Each flank of a pallet shuttle's welded chassis needs an upright plate to carry the wheel bearings. From mid-length and the rail top (mm), wheel housings sit at x = ±284.2 and ±430.2, height 65, and a shaft housing at x = −25.5, height 95; each has a 67.95 spigot and four M6 screws on an 81 circle, on the diagonals, and each wheel pushes up with 2.8 kN, 32 outside the plate. Plates 9.5 thick meet it from x = ±100 and ±228 outward, and end posts from ±548.6; M8 clamp screws of chain rollers slide between heights 37.8 and 68.8 at x = −185, 35.9 and 66.9 at x = 185, and 88.5 and 112.5 at x = ±357.2; a 32 cable bush sits at x = 42, height 98. M4 screws hold pallet sensors at x = ±527, heights 118 and 134, obstacle sensors' brackets at ±547, heights 54 and 114, and a distance sensor at 141, heights 29 and 91, each behind its window in the covers; others hold cable gutters at ±320 and ±370, height 129, a distribution box at −193 and −87, height 105, and a radio at 75 and 155, height 118. The floor lies at height 18, screwed up at x = ±160 and ±357, and the cover at 148.1; 400 a year.

The housings must stand in line, and the plate must take each wheel's overhang: 2.8 kN x 32 = 90 N m, or about 0.8 kN on each of two screws 57 apart. S355 plate of 9.53 gives the M6 threads 1.6 diameters of grip with no nuts behind.

The outline is laser-cut and fills the height from floor to cover, which leaves 13 below each wheel seat. The five 68 seats are finished only after welding, as heat would pull them out of line.

Slots 30 high take tabs of the cross plates, so the plates locate themselves for the welder. The roller screws get upright slots 9 wide, so that a chain can be set from outside. Two notches in the top edge, at x = ±487, let sensor cables through to the ends. The floor screws go into blind M5 threads in the lower edge.

CAD program (CadQuery, mm):

```python
"""Side plate, drawn lying flat: x from mid-length, y as height above the rail. The bearing housings' seats are bored in line once the chassis is welded."""

import math
import cadquery as cq

SKIN = 1.9
PLATE = 9.53
PITCH = {3: 0.5, 4: 0.7, 5: 0.8, 6: 1, 8: 1.25, 10: 1.5, 12: 1, 22: 1}  # ISO metric; fine threads on sensors and switches
CLEAR = {3: 3.4, 4: 4.5, 5: 5.5, 6: 6.6, 8: 9, 10: 11}  # ISO 273 clearance holes
LENGTH = 1120
HEIGHT = 150
CORNER_SLOT = (16, 108, 84, 3)  # width, height, middle's height, offset toward the end
DECK_SLOT_AT = (527, 426)
RANGER, RANGER_AT = (28, 52), (141, 60)  # window of the distance sensor
LINK = 12.7
LINK_H = 11.8
TEETH = 15
SMALL_TEETH = 13
PITCH_R = {teeth: LINK / 2 / math.sin(math.pi / teeth) for teeth in (TEETH, SMALL_TEETH)}
SPROCKET_R = PITCH_R[TEETH]
LINKS = {"Left chain": 56, "Right chain": 64, "Pair chain": 38, "Cross chain": 108, "Lane motor chain": 26, "Aisle motor chain": 32}
FAR_TEETH = {**dict.fromkeys(LINKS, TEETH), "Lane motor chain": SMALL_TEETH}
SPAN = {name: LINK / 4 * (free + math.sqrt(free**2 - 2 * ((TEETH - far) / math.pi) ** 2))  # between the sprockets
        for name, far in FAR_TEETH.items() for free in [LINKS[name] - (TEETH + far) / 2]}
JOCKEY = (12, 30, 45)
JOCKEY_X = 185
LONG_SET, PAIR_SET = (13, 44), (4, 28)  # how far it pushes a new and a worn chain into its loop
AXLE_Z = 65
FLANGE_PCD = 81
PILOT_D = 68
LANE_SHAFT_Z = 95
SHAFT_RISE = LANE_SHAFT_Z - AXLE_Z
LEFT_RUN, RIGHT_RUN = (math.sqrt(SPAN[name] ** 2 - SHAFT_RISE**2) for name in ("Left chain", "Right chain"))
INNER_X = (LEFT_RUN + RIGHT_RUN) / 2
OUTER_X = INNER_X + SPAN["Pair chain"]
LANE_SHAFT_X = LEFT_RUN - INNER_X
CHAIN_SLOPES = {name: math.asin(SHAFT_RISE / SPAN[name]) for name in ("Left chain", "Right chain")}
FRAME_Z = 18  # lower edge of all plates
CROSS_X = 100
OUTRIGGER_X = 228
COVER_Z = HEIGHT - SKIN
POST_X = LENGTH / 2 - SKIN
CUT_PLAY = 0.3
WINDOW_R = 5
TAB_Z = (55, 85)
POST_TAB_Z = (126, 140)
LOOM_AT = (42, 98)
LOOM_HOLE = 32
LOOM_NOTCH = (487, 24, 21)
SIDE_FLOOR_X = (-357, -160, 160, 357)
GUTTER_X = 345
GUTTER_SCREWS = ((-25, 129), (25, 129))
SPLITTER, SPLITTER_AT = (46, 96, 18), (-140, 105)  # sensor and panel distribution box
RADIO, RADIO_AT = (30, 70, 18), (115, 118)
EYE_Z = 126
EYE_SCREWS = ((0, -8), (0, 8))
BUMPER_SCREWS = (-30, 30)
BRACKET_X = 547


def square(pcd):
    """Four places on a bolt circle, on the diagonals."""
    return [(sx * pcd / math.sqrt(8), sy * pcd / math.sqrt(8)) for sx in (-1, 1) for sy in (-1, 1)]


def shifted(points, at):
    """The same places, counted from `at`."""
    return [(at[0] + x, at[1] + y) for x, y in points]


def tab_slots(body, middles, heights=TAB_Z):
    """Takes the tabs of plates that stand with their middles at these x."""
    return (
        body.pushPoints([(x, sum(heights) / 2) for x in middles])
        .rect(PLATE + CUT_PLAY, heights[1] - heights[0] + CUT_PLAY)
        .cutBlind(PLATE)
    )


def chain_height(x):
    """Height of the line between the lane shaft and the inner axle on that side."""
    return LANE_SHAFT_Z - SHAFT_RISE * abs(x - LANE_SHAFT_X) / (LEFT_RUN if x < 0 else RIGHT_RUN)


JOCKEY_REACH = SPROCKET_R + LINK_H / 2 + JOCKEY[1] / 2 + 0.05  # from the line of centres, when it only touches
LONG_CHAINS = {-1: "Left chain", 1: "Right chain"}
LONG_JOCKEYS = {e: (e * JOCKEY_X, chain_height(e * JOCKEY_X) - (JOCKEY_REACH - LONG_SET[0]) / math.cos(CHAIN_SLOPES[name])) for e, name in LONG_CHAINS.items()}
PAIR_JOCKEYS = {e: (e * (INNER_X + OUTER_X) / 2, AXLE_Z + JOCKEY_REACH - PAIR_SET[0]) for e in LONG_CHAINS}
CARTRIDGE_SEATS = [(s * x, AXLE_Z) for s in (-1, 1) for x in (INNER_X, OUTER_X)] + [(LANE_SHAFT_X, LANE_SHAFT_Z)]


def feet(size):
    """Distance of a bought housing's two screws from its middle, along its length."""
    return size[1] / 2 + 5


plate = (
    cq.Workplane("XY")
    .box(2 * POST_X, COVER_Z - FRAME_Z, PLATE, centered=(True, False, False))
    .translate((0, FRAME_Z, 0))
)
plate = tab_slots(plate, [s * (x + PLATE / 2) for s in (-1, 1) for x in (CROSS_X, OUTRIGGER_X)])
plate = tab_slots(plate, [s * (POST_X - PLATE / 2) for s in (-1, 1)], POST_TAB_Z)

plate = (
    plate.pushPoints(CARTRIDGE_SEATS).circle(PILOT_D / 2).cutBlind(PLATE)
    .pushPoints([p for seat in CARTRIDGE_SEATS for p in shifted(square(FLANGE_PCD), seat)]).circle(6 / 2).cutBlind(PLATE)
    .pushPoints([LOOM_AT]).circle(LOOM_HOLE / 2).cutBlind(PLATE)
)

for jockeys, travel in ((LONG_JOCKEYS, LONG_SET[1] - LONG_SET[0]), (PAIR_JOCKEYS, PAIR_SET[0] - PAIR_SET[1])):
    plate = (
        plate.pushPoints([(x, z + travel / 2) for x, z in jockeys.values()])
        .slot2D(abs(travel) + CLEAR[8], CLEAR[8], 90)
        .cutBlind(PLATE)
    )

notch_x, width, depth = LOOM_NOTCH
screws = []
for s in (-1, 1):
    notch = (
        cq.Workplane("XY")
        .center(s * notch_x, COVER_Z)
        .rect(width, 2 * depth)
        .extrude(PLATE)
        .edges("|Z")
        .fillet(WINDOW_R)
    )
    plate = plate.cut(notch)
    screws += shifted(EYE_SCREWS, (s * DECK_SLOT_AT[0], EYE_Z))
    screws += shifted([(0, z) for z in BUMPER_SCREWS], (s * BRACKET_X, CORNER_SLOT[2]))
    screws += shifted(GUTTER_SCREWS, (s * GUTTER_X, 0))
    screws += shifted([(s * feet(SPLITTER), 0)], SPLITTER_AT)
    screws += shifted([(s * feet(RADIO), 0)], RADIO_AT)
    screws += shifted([(0, s * feet(RANGER))], RANGER_AT)
plate = plate.pushPoints(screws).circle(4 / 2).cutBlind(PLATE)

# Tapped holes in the lower edge; the drill goes three pitches deeper.
size, thread_depth = 5, 11
plate = (
    plate.copyWorkplane(cq.Workplane("XZ", origin=(0, FRAME_Z, PLATE / 2)))
    .pushPoints([(x, 0) for x in SIDE_FLOOR_X])
    .cboreHole(size - PITCH[size], size, thread_depth, thread_depth + 3 * PITCH[size])
)

result = plate
```
